Fitters set the belt tension and the hand's heading on two eccentrics inside the robot's upper link. They need a cover over these that comes off while the hand stays on.

Lengths run from the wrist axis toward the elbow, heights from the link's top face.

The link is 62 mm wide and ends in a 31 mm radius about the elbow, at 204 mm. It has M2.5 threads at 108 mm, 26.5 mm either side of the middle, and one on the middle line at 230.5 mm. From the wrist to 43 mm a fixed lid, 3 mm thick, closes it. That lid's end is undercut 3 mm long and 1.5 mm high.

Inside, the eccentrics' screws end 1 mm below the top face. An air swivel at the elbow stands 0.5 mm above it. The swivel is 7 mm wide, and with its hose fitting reaches from 22.5 mm on the wrist-away side of the elbow to 14 mm on the other.

With the arm folded, the hand's electronics box hangs 10 mm above the link, out to 100 mm. Surfaces are wiped with isopropanol. 200 a year.

What decides this cover is how it comes off. Under the electronics box there is 10 mm, so a 3 mm plate leaves 7 mm to lift it. It slides about 4 mm toward the elbow, rises, and is drawn out in the same direction.

So its wrist end needs no screw. A tongue 3 mm long and 1.4 mm thick reaches under the fixed lid, with 0.1 mm of play, and is held down there. The lap also covers the seam. Three countersunk M2.5 screws hold the rest, all beyond the electronics box.

The eccentrics' screws stay 1 mm below the plate, but the air swivel stands 0.5 mm into it. A pocket in the underside, 41.5 × 10 mm and 1 mm deep, clears it by 0.5 mm and leaves 2 mm of metal above.

I mill it from 6061-T6, since pocket and tongue need two depths. The top edge is rounded to 1.5 mm; polish and nickel give a face that wipes clean.

The model, in FreeCAD:

```python
"""Belt cover. It lies over both eccentrics of the upper belt."""

import FreeCAD as App
import Part
from FreeCAD import Vector

CUTTER_CORNER = 4.2  # inside corners that an 8 mm end mill leaves
LINK = 204
UPPER_R, UPPER_LID = 31, 3
LID_EDGE = 1.5
LID_INSET = 4.5
LID_SPLIT, LID_LAP, LID_SEAM = -43, (3, 1.5), 0.1  # beside the wrist plate the belt cover slides under the upper lid; it comes off with the hand in place
COVER_POCKET = ((-23.5, 18), 5, 1)
SIDES = (-1, 1)
SCREW_D, SCREW_LENGTH, CLEAR = 2.5, 8, 2.9


def drill(shape, x, y):
    """Clearance hole for a lid screw, countersunk for its head."""
    sink = 0.62 * SCREW_D
    hole = Part.makeCylinder(CLEAR / 2, SCREW_LENGTH, Vector(x, y, UPPER_LID - SCREW_LENGTH))
    head = Part.makeCone(SCREW_D / 2, 1.12 * SCREW_D, sink, Vector(x, y, UPPER_LID - sink))
    return shape.cut(hole).cut(head)


end, (along, half, deep) = LID_SPLIT - LID_SEAM, COVER_POCKET
tip = end + LID_LAP[0]

# Outline, round at the elbow and straight at the split
a, b = Vector(tip, -UPPER_R, 0), Vector(-LINK, -UPPER_R, 0)
c, d = Vector(-LINK, UPPER_R, 0), Vector(tip, UPPER_R, 0)
outline = Part.Wire([
    Part.LineSegment(a, b).toShape(),
    Part.Arc(b, Vector(-LINK - UPPER_R, 0, 0), c).toShape(),
    Part.LineSegment(c, d).toShape(),
    Part.LineSegment(d, a).toShape(),
])
cover = Part.Face(outline).extrude(Vector(0, 0, UPPER_LID))

# Round the top edge, except at the split
rim = [e for e in cover.Edges
       if e.CenterOfMass.z > UPPER_LID - 0.01 and e.CenterOfMass.x < tip - 1]
cover = cover.makeFillet(LID_EDGE, rim)

# Lid screws just inside the outline: a pair along the sides, and one at the end
for x, y in [*[(-108, s * (UPPER_R - LID_INSET)) for s in SIDES], (LID_INSET - LINK - UPPER_R, 0)]:
    cover = drill(cover, x, y)

# Lap under the upper lid
lap_z = LID_LAP[1] - LID_SEAM
cover = cover.cut(Part.makeBox(LINK, 2 * LINK, UPPER_LID, Vector(end, -LINK, lap_z)))

# room for the swivel's head
pocket = Part.makeBox(along[1] - along[0], 2 * half, deep, Vector(along[0] - LINK, -half, 0))
corners = [e for e in pocket.Edges if e.BoundBox.ZLength > deep / 2]
cover = cover.cut(pocket.makeFillet(CUTTER_CORNER, corners))

result = cover
Part.show(result)
```
